This arm carries a cargo door of a delivery robot and turns 110 degrees clockwise, from shut to open. A crank of equal length drives the door and keeps it facing the front.

Datum: the axis of its shaft, seen from above; x to the right, y to the front; door shut.
- Shaft: its collar, 25.4 across, bears on the arm and is held by one central M6 screw.
- Door pivot at (-160.4, 74.8): a 16 mm pin in a pressed bush, 18 outside, barrel 9 long. The pin leaves 9.45 for the arm's thickness, and end play may not exceed 0.4.
- An 8 mm lock bolt drops in at (-116.3, -40.0).
- A sensor at (-41.6, -14.3) needs a magnet, 6 across and 3 high.
- With the door open, the arm leaves past the opening's edge at x = 22 and runs in front of the body, whose face there is at about y = 100.
- Load: 100 N down at (306, 155), door open.
- 6,000 a year.

A straight arm would cut through the body's front corner when open. I bend its path at the lock bolt's position: open, the first leg runs straight forward and clears the opening's edge by about 5 mm, and the second runs sideways in front of the body with about 8 mm to spare.

It is mild steel, 30 wide. Beside the shaft the load twists the arm with 31 N·m and bends it with up to 15 N·m. At the 6.1 mm magnet hole that comes to about 105 MPa, under half of yield.

Rolled plate varies too much for the end play allowed, so the laser-cut blank is ground to 9.2, which leaves 0.25. The holes are drilled in one jig, so the pivot, the 9 mm bolt hole and the shaft's screw hole keep their distances. The pivot's bore is reamed to 18 with a lead-in on both faces. Zinc plating follows, with this bore plugged: 8 µm of zinc all round would narrow it by 0.016, nearly all of the 0.018 that an H7 seat allows.

CAD program (OpenSCAD, mm):

```openscad
// Door link. The knee lets it reach round the jamb when the door is open.

$fn = 96;
eps = 0.01;

CLEAR_M6 = 6.6;  // ISO 273 medium
LEAD_IN = 0.5;
LINK_BUSH = [16, 18, 24];
LINK_L = 177;
SHUT_ANGLE = 155;
LINK_W = 30;
LINK_T = 9.2;
KNEE_R = 123;
KNEE_ANGLE = 199;
MAGNET_R = 44;
MAGNET_HOLE = 6.1;
BOLT_HOLE = 9;
KNEE_FILLET = 8;

function polar(radius, angle) = radius * [cos(angle), sin(angle)];

module drill(at, diameter, depth) {
    translate([at.x, at.y, -eps])
        cylinder(h = depth + 2 * eps, d = diameter);
}

// A bore with a lead-in at both ends.
module seat_bore(at, diameter, length) {
    drill(at, diameter, length);
    translate([at.x, at.y, -eps])
        cylinder(h = LEAD_IN + eps, r1 = diameter / 2 + LEAD_IN + eps, r2 = diameter / 2);
    translate([at.x, at.y, length - LEAD_IN])
        cylinder(h = LEAD_IN + eps, r1 = diameter / 2, r2 = diameter / 2 + LEAD_IN + eps);
}

module bar(start, end, width) {
    way = end - start;
    translate(start)
        rotate(atan2(way.y, way.x))
            hull() {
                circle(d = width);
                translate([norm(way), 0]) circle(d = width);
            }
}

module link_blank(thickness) {
    knee = polar(KNEE_R, KNEE_ANGLE);
    tip = polar(LINK_L, SHUT_ANGLE);
    difference() {
        linear_extrude(thickness)
            offset(r = -KNEE_FILLET) offset(delta = KNEE_FILLET) {
                bar([0, 0], knee, LINK_W);
                bar(knee, tip, LINK_W);
            }
        drill([0, 0], CLEAR_M6, thickness);
        drill(knee, BOLT_HOLE, thickness);
        drill(polar(MAGNET_R, KNEE_ANGLE), MAGNET_HOLE, thickness);
    }
}

difference() {
    link_blank(LINK_T);
    seat_bore(polar(LINK_L, SHUT_ANGLE), LINK_BUSH[1], LINK_T);
}
```
